Piston for a 20 mm air cylinder in a gripper, up to 8 bar from either side. Dimensions run downward from the underside of a clamped disc that sits on the piston.

A ring magnet, 19 × 12 × 2 mm and brittle, lies directly under the disc. The rod's M5 stud comes through the disc and reaches 6.7 mm below it. The piston also carries a double-acting profile seal, 20 × 14 × 2.2 mm, and a split guide strip 2.5 mm wide.

Underneath goes a soft stop ring, 17 mm across and 2 mm thick, with a 7.6 mm hole through a 1 mm lip and a 9.4 mm recess below the lip. It has to stay on by itself. At the bottom of the stroke the cylinder's end plug is 12.15 mm below the disc, with the stop ring filling the last 2 mm.

At seal changes the piston is turned from below with a 1.2 × 8 mm screwdriver. No air may leak through it. 5,000 a year.

Nothing runs on the piston's own metal, since strip and seal touch the bore. So 6061-T6 is strong enough and light, and every feature but the driver slot is turned.

The body is 19.7 mm in diameter and 8 mm high. Its seal groove is 14 mm at the root, and the guide groove 16.9 mm.

On top, a hub 11.8 mm wide and 2.15 mm high passes through the magnet. It stands 0.15 mm proud, so the disc clamps on the hub and the brittle magnet carries no bolt load.

The M5 hole is blind, with about 1.1 mm of metal left above the driver slot, so no air can pass along the thread.

Below, a short stud has an 8 mm neck and an 8.8 mm head. The stop ring's 7.6 mm lip snaps over the head and grips the neck. The stud is 1.5 mm long, 0.5 mm less than the ring, so metal never meets the plug first. The 1.5 mm wide slot for the screwdriver is cut into it.

CAD program (OpenSCAD, mm):

```openscad
// Piston. z = 0 is the underside of the 8 mm body and z runs up; the disc sits on the hub at z = PISTON_TOP, 10.15.

$fn = 96;
eps = 0.01;

M5 = [5, 0.8];
THREAD_MOUTH = 0.3;
EDGE = 0.3;
BUFFER_D = 17;
BUFFER_LIP = 1;
PISTON_D = 19.7;
PISTON_H = 8;
// for a pneumatic profile seal 20 x 14 x 2.2
SEAL_GROOVE_D = 14;
SEAL_GROOVE_W = 2.5;
SEAL_GROOVE_Z = 1;
// ISO 10766 guide strip, 2.5 wide
GUIDE_GROOVE_D = 16.9;
GUIDE_GROOVE_W = 2.6;
GUIDE_GROOVE_Z = 4.4;
// holds the lower buffer
STUD_NECK_D = 8;
STUD_D = 8.8;
STUD_H = 1.5;
// takes a 1.2 x 8 driver
STUD_SLOT = 1.5;
STUD_SLOT_DEPTH = 1.4;
MAGNET_BORE = 12;
MAGNET_H = 2;
// the retainer is clamped on the hub, not on the magnet
PISTON_HUB_D = MAGNET_BORE - 0.2;
PISTON_HUB_H = MAGNET_H + 0.15;
PISTON_TOP = PISTON_H + PISTON_HUB_H;
PISTON_THREAD = 7.9;
PISTON_DRILL = 9.15;

// The tap drill of a thread.
function core(thread) = thread[0] - thread[1];

// Drilled flat to depth, then tapped over length; the mouth is at z = 0.
module tapped_hole(thread, length, depth) {
    r = thread[0] / 2;
    c = core(thread) / 2;
    rotate_extrude()
        polygon([
            [0, eps], [r + THREAD_MOUTH, eps], [r + THREAD_MOUTH, 0],
            [r, -THREAD_MOUTH], [r, -length], [c, -length],
            [c, -depth], [0, -depth]
        ]);
}

module body() {
    r = PISTON_D / 2;
    seal_r = SEAL_GROOVE_D / 2;
    seal_top = SEAL_GROOVE_Z + SEAL_GROOVE_W;
    guide_r = GUIDE_GROOVE_D / 2;
    guide_top = GUIDE_GROOVE_Z + GUIDE_GROOVE_W;
    hub_r = PISTON_HUB_D / 2;
    neck_r = STUD_NECK_D / 2;
    stud_r = STUD_D / 2;
    rotate_extrude()
        polygon([
            // stud
            [0, -STUD_H], [stud_r - EDGE, -STUD_H], [stud_r, -STUD_H + EDGE],
            [stud_r, -BUFFER_LIP], [neck_r, -BUFFER_LIP], [neck_r, 0],
            // underside
            [r - EDGE, 0], [r, EDGE],
            // seal groove
            [r, SEAL_GROOVE_Z], [seal_r, SEAL_GROOVE_Z],
            [seal_r, seal_top], [r, seal_top],
            // guide groove
            [r, GUIDE_GROOVE_Z], [guide_r, GUIDE_GROOVE_Z],
            [guide_r, guide_top], [r, guide_top],
            // upper face
            [r, PISTON_H - EDGE], [r - EDGE, PISTON_H],
            // hub
            [hub_r, PISTON_H], [hub_r, PISTON_TOP - EDGE],
            [hub_r - EDGE, PISTON_TOP], [0, PISTON_TOP]
        ]);
}

module piston() {
    difference() {
        body();
        // driver slot
        translate([-BUFFER_D / 2, -STUD_SLOT / 2, -STUD_H - eps])
            cube([BUFFER_D, STUD_SLOT, STUD_SLOT_DEPTH + eps]);
        // rod hole: blind, so that no air passes the thread
        translate([0, 0, PISTON_TOP])
            tapped_hole(M5, PISTON_THREAD, PISTON_DRILL);
    }
}

piston();
```
